Shell of a left prosthetic hand, worn over a partial palm. Datum: middle of the wrist axis; x to the little finger, y to the elbow, z up.

The lined palm needs 64 mm of width at y −20 and 73 mm at y −68; leather closes it below z −15. Wrist bushes, 10 mm across and 4 mm long, centre on x ±36.2. Four finger links, 9.4 mm wide, share a 3 mm pin at y −93.5, z −8, centred on x −39.5, −15.5, 8.5 and 32.5. Each has a horn 6 mm wide and 9.6 mm high above the pin, to be stopped 18° below straight. The thumb's 5 mm barrel sits at (−60, −41.5, −5), its link pointing sideways.

Stiff 2 mm closing lines, up to 65 N each, cross the wrist 22 mm above its axis and run under the finger pins. Elastic cords open the digits. An open fingertip, 82 mm from its pin, takes 50 N backward. 20 a year.

One ABS print joins everything that has to stay in line: wrist ears, knuckle lugs and thumb fork. It is printed on its flat rim at z −15, and the bush seats are then reamed in line to 9.95 mm.

The backward push decides the knuckles: 50 × 82 = 4100 N mm. A wall 2 mm behind the pin meets each horn from 6.6 to 9.6 mm above it, so it takes 4100 / 8.1 = 506 N, or 28 MPa on 18 mm². The finger slots are 10 mm wide, 0.3 mm clear on each side.

A bridge at the rear rises to 25 mm and guides the closing lines at 21.8 mm. From the back of the hand the fingers' lines dive to their pin through 4 mm ways, because a stiff line needs room to curve and slide back. Each elastic ties to its own 4.5 mm post. Eight 2.7 mm pilots in the rims take the leather's screws.

The part in build123d (millimetres):

```python
"""Palm."""

from math import copysign, cos, hypot, radians, sin, tan
from build123d import *

HEAD_D = 9.5
BARREL_HOLE = 5.3
LEAD_IN = 0.4  # at the mouths of the bores
CORD_HOLE = 2.6
LIP_R = 5  # each lip that a cord turns round, so that the cord bends on three diameters
PHALANX_R = 6.3
FORK_W, FORK_DEPTH = 10, 6.6
HUB_R, HUB_Z = 4.5, -1  # both cords run in a groove round each pin, on a hub that keeps the elastic's lever at 4.5 mm or more
ELASTIC_Z = HUB_Z + HUB_R + CORD_HOLE / 2
TIP_W = 16
TIP_R = 7.5
RIM_Z = -15
KNUCKLE_X, KNUCKLE_Y, KNUCKLE_Z, KNUCKLE_W, FINGER_PITCH = -3.5, -93.5, -8, 99, 24
FINGER_X = [KNUCKLE_X + (i - 1.5) * FINGER_PITCH for i in range(4)]
LUG_R, LUG_FOOT = 7, 3
WALL_FRONT, WALL_BACK, WALL_TOP, LEDGE_FRONT, LEDGE_TOP = 2, 6, 11, 0.5, 8  # from the knuckle pin
KNUCKLE_LIMITS = [80, 90, 90, 90, 42]  # the angles at which the bellies meet the backs of their slots; index and thumb stop opposite each other
TENDON_BORES = [4] * 4 + [3.2]  # in its way through the palm the stiff line has room to curve, and slides back when the digit opens
TENDON_EXITS = [[(0, -2, -8.3), (0, 10.7, -9.1)]] * 4 + [[(0, -2, -7.9), (0, 10.5, -8.7)]]  # each tendon's way leaves the palm round this corner, from its digit's pin
TENDON_MOUTHS = [(-33, -69.5, 1.8), (-10.5, -69.5, 1.8), (9, -69.5, 1.8), (29.5, -69.5, 1.8), (-36, -40.3, 2.5)]  # and enters it here: x, y, height above the back
ELASTIC_RISES = [(35, 12)] * 4 + [(65, 8)]  # behind the wall each elastic's way rises toward its post: angle and length
PIN_D, PIN_HOLE, PIN_BEND_R, PIN_LEG, PIN_SUNK = 3, 3.3, 4.5, 9, 1.8
PIN_SCREW_LEAN = 35  # a set screw from below holds the pin, and frees it when a finger is changed
RIGHT_SIDE = [(KNUCKLE_X + KNUCKLE_W / 2, -74), (44.2, -55), (41.2, -36)]
LEFT_SIDE = [(KNUCKLE_X - KNUCKLE_W / 2, -62), (-51, -43), (-45.5, -27)]
EAR_IN, EAR_OUT, EAR_R, EAR_FROM = 34, 38.4, 9, -11
EAR_TOP, EAR_FOOT = (-21, 13), (-22, RIM_Z)
SHELL_REAR, DOME_BASE = -20, -18
DOME_ROWS = [(-89, -3.5, 60, 1.5, 5.5, 6), (-78, -3.5, 58, 1.5, 4.5, 5.5), (-66, -3.7, 54, 4.5, 3.2, 4.5), (-54, -3.8, 51, 10, 2.4, 3.6), (-42, -3.8, 49, 14.8, 2.3, 3.2),
             (-31, -3.2, 46, 17.5, 2.6, 3.2), (SHELL_REAR - 1, -2, 43.5, 18.7, 3, 3.2)]
BRIDGE_L, BRIDGE_FALL = 15, 3
BRIDGE = [(-48, RIM_Z), (-48, 5), (-35, 20), (-20, 25), (20, 25), (32, 20.5), (43, 7), (43, RIM_Z)]
WINDOW_W, WINDOW_L, WINDOW_Y, WINDOW_FLOOR = 38, 6, -27.5, 19
GUIDE_Z, GUIDE_PITCH, GUIDE_FRONTS, GUIDE_FLARE = 21.8, 6, [-19.5, -7, 1.5, 10, 18.5], 35
ROOM = [(-68, -41, 32, -0.2, 4), (SHELL_REAR, -34.5, 30, 15.5, 15)]
ROOM_R, RIM_CHAMFER = 5, 1.3
THUMB_AT, THUMB_YAW, THUMB_ROLL, THUMB_LIFT, THUMB_ROOT = (-60, -41.5, -5), -88, -22, -3, 18
THUMB_GUSSET, THUMB_CHIN = 14, 8.5  # these back the thumb's two stops
PALM_SCREWS = [(-40.5, -29), (-42, -37), (-43, -47), (-44, -56), (35, -29), (35.4, -37), (35.8, -47), (36.2, -56)]
PALM_SCREW, PALM_PILOT = (3.5, 13, 6.6, 2.9), 2.7  # thread, length, head and its height
CORD_SCREW = (2.2, 6.5, 4.2, 1.8)
CORD_PILOT = 1.7
POST_D, POST_H = 4.5, 3.2  # each elastic is tied round a post of its own with a clove hitch; screw and washer seat on the post and nip both turns
POSTS = [(1, 0.68, -24), (2, 0.35, -29), (4, 0.8, -24), (5, 0.25, -31), (1, 0.33, -30.5)]  # for each digit: facet of the bridge, share of its width, and y
LEATHER_T = 2
BUSH_D = 10
PRESS = 0.05  # each bush is this much larger than its reamed seat
BUSH_SEAT = BUSH_D - PRESS
SET_SCREW_HOLE = 3.1
INSERT_D, INSERT_L = 4, 4
THUMB = Pos(THUMB_AT) * Rot(0, 0, THUMB_YAW) * Rot(0, THUMB_ROLL, 0) * Rot(THUMB_LIFT, 0, 0)
ROOTS = [Pos(x, KNUCKLE_Y, KNUCKLE_Z) for x in FINGER_X] + [THUMB]
ALONG_X = Rot(0, 90, 0)
BELOW = (Align.CENTER, Align.CENTER, Align.MAX)
ABOVE = (Align.CENTER, Align.CENTER, Align.MIN)


def polar(length, angle):
    return Vector(length * cos(radians(angle)), length * sin(radians(angle)))


def across(y):
    """The plane across the arm at y; its sketch coordinates are x and z."""
    return Plane.XZ.offset(-y)


def between(rows, y):
    """The row of sizes at y, on straight lines through the given rows."""
    a, b = next((pair for pair in zip(rows, rows[1:]) if y <= pair[1][0]), rows[-2:])
    return [u + (v - u) * (y - a[0]) / (b[0] - a[0]) for u, v in zip(a[1:], b[1:])]


def oval(middle, half, low, high, fullness, angles):
    """Points on an outline between an ellipse (fullness 2) and a rectangle; fullness is given for left and right."""
    rays = [(r, fullness[r.X > 0]) for r in (polar(1, a) for a in angles)]
    rays = [r / (abs(r.X) ** n + abs(r.Y) ** n) ** (1 / n) for r, n in rays]
    return [(middle + half * r.X, (high + low) / 2 + (high - low) / 2 * r.Y) for r in rays]


def over_dome(x, y, lift):
    """A point that far above the back of the hand."""
    middle, half, top, *fullness = between(DOME_ROWS, y)
    n = fullness[x > middle]
    return x, y, DOME_BASE + (top - DOME_BASE) * (1 - (abs(x - middle) / half) ** n) ** (1 / n) + lift


def runs(line, offset=0):
    """A bent sheet's section is a start, a heading and legs of (flat, turn to the left, radius).
    Gives the points of its flats (two) and bends (three), offset to the left."""
    at, heading, legs = line
    at, out = Vector(at), []
    for flat, turn, radius in legs:
        if flat:
            out.append([p + polar(offset, heading + 90) for p in (at, at + polar(flat, heading))])
            at += polar(flat, heading)
        if radius:
            r = copysign(radius, turn)
            centre = at + polar(r, heading + 90)
            out.append([centre - polar(r - offset, heading + turn * k + 90) for k in (0, 0.5, 1)])
            at = centre - polar(r, heading + turn + 90)
        heading += turn
    return out


def section(y, line, thickness=None, offset=0):
    """The face of a sheet that lies to the right of its line, or of all that the line encloses."""
    path = runs(line, offset)
    back = [run[::-1] for run in runs(line, offset - thickness)[::-1]] if thickness else []
    ring = [*path, [path[-1][-1], back[0][0]], *back, [back[-1][-1], path[0][0]]] if back else [*path, [path[-1][-1], path[0][0]]]
    return across(y) * Face(Wire([Edge.make_line(*run) if len(run) == 2 else Edge.make_three_point_arc(*run) for run in ring]))


def vault(y, foot):
    """The legs of the room under the shell, from foot above the rim on the left to the same on the right."""
    left, right, ceiling, haunch = between(ROOM, y)
    corner = ROOM_R + haunch * cos(radians(45))
    wall = ceiling - RIM_Z - corner - foot
    return left, right, wall, [(wall, -45, ROOM_R), (haunch, -45, ROOM_R), (right - left - 2 * corner, -45, ROOM_R), (haunch, -45, ROOM_R)]


def room_line(y):
    left, _, wall, legs = vault(y, RIM_CHAMFER)
    slant = hypot(2 * RIM_CHAMFER, 2 * RIM_CHAMFER)
    return (left - 2 * RIM_CHAMFER, RIM_Z - RIM_CHAMFER), 45, [(slant, 45, 0), *legs, (wall, 45, 0), (slant, 0, 0)]


def on_bridge(facet, share, y):
    """A place on a facet of the bridge's shoulders, z pointing out."""
    (x0, z0), (x1, z1) = BRIDGE[facet], BRIDGE[facet + 1]
    along, fall = Vector(x1 - x0, 0, z1 - z0), Vector(0, BRIDGE_L, BRIDGE_FALL) / BRIDGE_L
    return Plane(Vector(x0, SHELL_REAR, z0) + along * share + fall * (y - SHELL_REAR), along, along.cross(fall)).location


def guide(i, share):
    """A point in tendon guide i, counted from the thumb's side: 0 at the bridge's rear, 1 at its front."""
    rear = (i - 2) * GUIDE_PITCH
    return Vector(rear + share * (GUIDE_FRONTS[i] - rear), SHELL_REAR - share * BRIDGE_L, GUIDE_Z - share * BRIDGE_FALL)


def local(place, *point):
    return (place * Pos(*point)).position


def tendon_way(i):
    """The corners of digit i's way through the palm, from under its pin up to the back of the hand."""
    return [*[local(ROOTS[i], *point) for point in TENDON_EXITS[i]], Vector(over_dome(*TENDON_MOUTHS[i]))]


def elastic_way(i):
    """The same for its elastic, which runs level under the wall."""
    rise = radians(ELASTIC_RISES[i][0])
    corner = Vector(0, FORK_DEPTH + BEND_R * tan(rise / 2), ELASTIC_Z)
    aim = (ROOTS[i].inverse() * CORD_SEATS[i]).position - corner
    up = Vector(aim.X, aim.Y).normalized() * cos(rise) + Vector(0, 0, sin(rise))
    return [local(ROOTS[i], *point) for point in ((0, WALL_FRONT, ELASTIC_Z), corner, corner + up * ELASTIC_RISES[i][1])]


BEND_R = LIP_R + CORD_HOLE / 2
CORD_SEATS = [on_bridge(*post) for post in POSTS]
PIN_SCREW = Pos(KNUCKLE_X + FINGER_PITCH, KNUCKLE_Y, KNUCKLE_Z) * Rot(180 + PIN_SCREW_LEAN, 0, 0)  # on the pin's axis, z out of the palm
PIN_INSERT = PIN_SCREW * Pos(0, 0, LUG_R - 0.3)


def mouths(part, *diameters):
    """The round edges at which bores of these diameters leave flat faces."""
    return part.edges().filter_by(GeomType.CIRCLE).filter_by(lambda e: e.is_closed and any(abs(2 * e.radius - d) < 0.01 for d in diameters))


def cord_tube(corners, bore=CORD_HOLE):
    """The room for a cord that bends round these corners."""
    with BuildPart(mode=Mode.PRIVATE) as tube:
        with BuildLine() as path:
            FilletPolyline(*corners, radius=LIP_R + bore / 2)
        with BuildSketch(Plane(corners[0], z_dir=corners[1] - corners[0])):
            Circle(bore / 2)
        sweep(path=path.line)
    return tube.part


def bell_hole(start, end, flares, beyond=0.1, bore=CORD_HOLE):
    """The room for a cord from start to end. Each mouth is rounded out through the angle of its flare, and runs on as a cone."""
    along = Vector(end) - Vector(start)
    with BuildPart(mode=Mode.PRIVATE) as hole:
        with BuildSketch(Plane.XZ):
            with BuildLine():
                throats, ends = [], []
                for z, out, flare in zip((0, along.length), (-1, 1), map(radians, flares)):
                    throat = (bore / 2, z - out * LIP_R * sin(flare))
                    mouth = (bore / 2 + LIP_R * (1 - cos(flare)), z)
                    if flare:
                        TangentArc(throat, mouth, tangent=(0, out))
                    Polyline(mouth, (mouth[0] + beyond * tan(flare), z + out * beyond), (0, z + out * beyond))
                    throats.append(throat)
                    ends.append((0, z + out * beyond))
                Line(*throats)
                Line(*ends)
            make_face()
        revolve(axis=Axis.Z)
    return Plane(start, z_dir=along) * hole.part


with BuildPart() as palm:
    # back of the hand, bridge and wrist ears, trimmed to the outline seen from above
    for y, middle, half, top, *fullness in DOME_ROWS:
        with BuildSketch(across(y)):
            with BuildLine():
                arch = Spline(oval(middle, half, 2 * DOME_BASE - top, top, fullness, range(0, 181, 15)))
                Line(arch @ 1, arch @ 0)
            make_face()
    loft()
    with BuildSketch(across(SHELL_REAR)) as bridge:
        Polygon(*BRIDGE[::-1], align=None)
        fillet(bridge.vertices().filter_by_position(Axis.Y, 0, 30), 4)
    extrude(amount=hypot(BRIDGE_L, BRIDGE_FALL), dir=Vector(0, -BRIDGE_L, -BRIDGE_FALL).normalized())
    with BuildSketch(Plane.YZ.offset(EAR_IN), Plane.YZ.offset(-EAR_IN - 12)):
        Circle(EAR_R)
        Polygon(EAR_FOOT, (EAR_FOOT[0] + 4, RIM_Z), polar(EAR_R, -70), polar(EAR_R, 80), EAR_TOP, align=None)
    extrude(amount=12)
    with BuildSketch(Plane.XY.offset(RIM_Z)):
        with BuildLine():
            right = Spline(*RIGHT_SIDE, (EAR_OUT, EAR_FROM), tangents=[(0, 1), (0, 1)])
            left = Spline(*LEFT_SIDE, (-EAR_OUT, EAR_FROM), tangents=[(0, 1), (0, 1)])
            Polyline(right @ 1, (EAR_OUT, 2 * EAR_R), (-EAR_OUT, 2 * EAR_R), left @ 1)
            Polyline(right @ 0, (RIGHT_SIDE[0][0], KNUCKLE_Y), (LEFT_SIDE[0][0], KNUCKLE_Y), left @ 0)
        make_face()
    extrude(amount=50, mode=Mode.INTERSECT)

    # knuckle lugs, and the wall that the horns stop on
    with BuildSketch(Plane.YZ.offset(KNUCKLE_X)):
        with Locations((KNUCKLE_Y, KNUCKLE_Z)):
            Circle(LUG_R)
            Polygon((-LUG_FOOT, -LUG_R), (WALL_BACK, -LUG_R), (WALL_BACK, WALL_TOP), (WALL_FRONT, WALL_TOP), (WALL_FRONT, LEDGE_TOP),
                    (LEDGE_FRONT, LEDGE_TOP), (LEDGE_FRONT, 0), polar(LUG_R, 215), align=None)
    extrude(amount=KNUCKLE_W / 2, both=True)

    # thumb fork
    with BuildSketch(Plane(THUMB * Plane.YZ.location)):
        Circle(TIP_R)
        Polygon(polar(TIP_R, 245), (0, -THUMB_CHIN), (THUMB_ROOT, -THUMB_CHIN), (THUMB_ROOT, TIP_R), (THUMB_GUSSET, TIP_R), (WALL_BACK, WALL_TOP),
                (WALL_FRONT, WALL_TOP), (WALL_FRONT, TIP_R), (0, TIP_R), align=None)
    extrude(amount=TIP_W / 2, both=True)
    split(bisect_by=Plane.XY.offset(RIM_Z))

    # room for the hand
    loft([section(y, room_line(y)) for y in (ROOM[0][0], SHELL_REAR + 1)], ruled=True, mode=Mode.SUBTRACT)

    # for each digit: its slot, whose back stops the phalanx when it is closed, and the ways for elastic and tendon
    for i, (root, limit, bore) in enumerate(zip(ROOTS, KNUCKLE_LIMITS, TENDON_BORES)):
        with BuildSketch(Plane(root * Plane.YZ.location)):
            Circle(FORK_DEPTH)
            Polygon((-12, 0), (FORK_DEPTH, 0), (FORK_DEPTH, FORK_DEPTH), (WALL_FRONT, FORK_DEPTH), (WALL_FRONT, 12), (-12, 12), align=None)
            with Locations(Rot(0, 0, limit) * Pos(0, -PHALANX_R)):
                Rectangle(12, 18, align=(Align.MAX, Align.MIN))
        extrude(amount=FORK_W / 2, both=True, mode=Mode.SUBTRACT)
        start, corner, mouth = tendon_way(i)
        add(cord_tube([start, corner, (corner + mouth) / 2], bore), mode=Mode.SUBTRACT)
        add(bell_hole((corner + mouth) / 2, mouth, (0, GUIDE_FLARE), 1.5, bore), mode=Mode.SUBTRACT)
        add(cord_tube(elastic_way(i)), mode=Mode.SUBTRACT)

    # bores of the three axes, and in each cheek a bed for the knuckle pin's bent end
    with Locations(Pos(KNUCKLE_X, KNUCKLE_Y, KNUCKLE_Z) * ALONG_X):
        Cylinder(PIN_HOLE / 2, KNUCKLE_W, mode=Mode.SUBTRACT)
    for s in (-1, 1):
        with BuildSketch(Plane.XY.offset(KNUCKLE_Z)):
            with Locations((KNUCKLE_X + s * KNUCKLE_W / 2, KNUCKLE_Y)):
                bed = PIN_SUNK + PIN_D / 2
                corners = [(s, -PIN_HOLE / 2), (s, PIN_LEG + 0.5), (-s * bed, PIN_LEG + 0.5), (-s * bed, PIN_BEND_R), (-s * (PIN_SUNK + PIN_BEND_R), PIN_D / 2),
                           (-s * (PIN_SUNK + PIN_BEND_R), -PIN_HOLE / 2)]
                Polygon(*corners[::s], align=None)
        extrude(amount=PIN_HOLE / 2 + 0.1, both=True, mode=Mode.SUBTRACT)
    with Locations(THUMB * ALONG_X):
        Cylinder(BARREL_HOLE / 2, TIP_W + 2, mode=Mode.SUBTRACT)
    with Locations(THUMB * Pos(TIP_W / 2, 0, 0) * ALONG_X, THUMB * Pos(-TIP_W / 2, 0, 0) * Rot(0, -90, 0)):
        Cylinder(HEAD_D / 2 + 0.5, 6, align=ABOVE, mode=Mode.SUBTRACT)
    with Locations(ALONG_X):
        Cylinder(BUSH_SEAT / 2, 2 * EAR_OUT + 2, mode=Mode.SUBTRACT)
    chamfer(mouths(palm, PIN_HOLE, BARREL_HOLE, BUSH_SEAT), LEAD_IN)

    # tendon guides in the bridge, and the window over them
    for i in range(5):
        add(bell_hole(guide(i, 0), guide(i, 1), (GUIDE_FLARE, GUIDE_FLARE), 1.5), mode=Mode.SUBTRACT)
    with BuildSketch(Plane.XY.offset(WINDOW_FLOOR)):
        with Locations((0, WINDOW_Y)):
            RectangleRounded(WINDOW_W, WINDOW_L, 1)
    extrude(amount=10, mode=Mode.SUBTRACT)

    # posts for the elastics, and holes for the set screw's insert and the tapping screws
    with Locations(*[seat * Pos(0, 0, POST_H) for seat in CORD_SEATS]):
        Cylinder(POST_D / 2, POST_H + 1, align=BELOW)
        Cylinder(CORD_PILOT / 2, CORD_SCREW[1] + 0.7, align=BELOW, mode=Mode.SUBTRACT)
    with Locations(PIN_SCREW):
        Cylinder(SET_SCREW_HOLE / 2, LUG_R, align=ABOVE, mode=Mode.SUBTRACT)
    with Locations(PIN_INSERT * Pos(0, 0, -INSERT_L)):
        Cylinder(INSERT_D / 2, 2 * INSERT_L, align=ABOVE, mode=Mode.SUBTRACT)
    with Locations(*[(x, y, RIM_Z) for x, y in PALM_SCREWS]):
        Cylinder(PALM_PILOT / 2, PALM_SCREW[1] - 2 * LEATHER_T + 1.3, align=ABOVE, mode=Mode.SUBTRACT)

result = palm.part
```
